- Removable cover, roof and both sides, for a lifter's pump and switchgear cabinet. It keeps hands off live, hot and turning parts.
- Datum: middle of the cabinet's underside; y to the rear, z up.
- It encloses a base 471 wide and two panels up to 470 wide, with outer faces at y = ±210 and tops at z = 347.5.
- M6 threads on both sides: in the base at y = ±128, z = 17; in the rear panel at y = 196, z = 315.
- The cabinet stands in the window of a 20 mm steel plate at y = 0: 500 wide, top edge at z = 392, corner radius 50.
- For service it comes off forward, between handle tubes 586 apart.
- A fan in the rear panel blows in 55 m³/h, which must leave through this part.
- The pump runs hot. Its end, 108 across about y = 106, z = 89, reaches x = 218.
- Indoors, 5 to 40 °C; scale dust falls from above.
- 100 a year.

Because the cabinet stands inside a plate's window, its cover cannot lift off; it has to slide out to the front. A plain U with open ends does that. It is 2 mm DC01, cut by laser and bent twice, 475 wide, 350 high and 420 deep. At under 8 kg, one fitter can handle it.

Inside it measures 471 mm, so its sides lie on the base. Outside, 12.5 mm remain to the window on each side. The roof clears the panels by 0.5 mm: it slides freely, and rests on them if someone leans on it.

The roof has no openings, so falling scale stays out. Air leaves by 56 holes of 8 mm in each side, in 14 rows at 20 mm. Together they have 112 × 50.3 = 5630 mm², which lets 55 m³/h out at about 2.7 m/s.

The vents are this small to keep hands off the pump, whose hot end stands 17 mm behind some of them on the right. A 12 mm hole would let a finger in by up to 80 mm; one of 8 mm stops the fingertip within 5 mm.

The vents stand in columns at y = ±60 and ±110. The middle stays closed, because the plate's legs stand close beside it.

Six 6.6 mm holes take the screws. These must also earth the hood, in case a 380 V wire comes loose inside: each gets a toothed washer under its head, on a 12 mm spot masked from the paint.

CAD program (CadQuery, mm):

```python
"""Cabinet hood."""

import cadquery as cq

CLEARANCE = {3: 3.4, 4: 4.5, 5: 5.5, 6: 6.6, 8: 9, 10: 11, 18: 19, 20: 21}
BEAM_H = 120
BEAM_Z = 315
BEAM_TOP = BEAM_Z + BEAM_H / 2
BAR_T = 10
CAB_W, CAB_D, CAB_H, CAB_T, CAB_R = 475, 420, 350, 2, 2
CAB_Z = BEAM_TOP + BAR_T
HOOD_SCREW_Y = 128
HOOD_SCREW_Z = 402
PANEL_SCREW_Y = 196
PANEL_TOP_Z = 700  # where the rear panel's side lips are screwed to the hood
VENT_D, VENT_YS, VENT_Z, VENT_PITCH, VENT_ROWS = 8, (-110, -60, 60, 110), 574, 20, 14  # small enough to keep fingers off the hot pump


def channel(w, d, h, t, r):
    """Sheet bent to a U, open downwards: outside sizes, standing on z = 0, inside radius r."""
    outside = cq.Workplane("XY").box(w, d, h, centered=(True, True, False)).edges("|Y and >Z").fillet(r + t)
    inside = cq.Workplane("XY").box(w - 2 * t, d, h - t, centered=(True, True, False)).edges("|Y and >Z").fillet(r)
    return outside.cut(inside)


HOOD_HOLES = [(-HOOD_SCREW_Y, HOOD_SCREW_Z), (HOOD_SCREW_Y, HOOD_SCREW_Z), (PANEL_SCREW_Y, PANEL_TOP_Z)]  # y, z

vents = (
    cq.Workplane("YZ")
    .pushPoints([
        (y, VENT_Z - CAB_Z + (row - (VENT_ROWS - 1) / 2) * VENT_PITCH)
        for y in VENT_YS
        for row in range(VENT_ROWS)
    ])
    .circle(VENT_D / 2)
    .extrude(CAB_W, both=True)
)
screw_holes = (
    cq.Workplane("YZ")
    .pushPoints([(y, z - CAB_Z) for y, z in HOOD_HOLES])
    .circle(CLEARANCE[6] / 2)
    .extrude(CAB_W, both=True)
)

hood = channel(CAB_W, CAB_D, CAB_H, CAB_T, CAB_R).cut(vents).cut(screw_holes)

result = hood
```
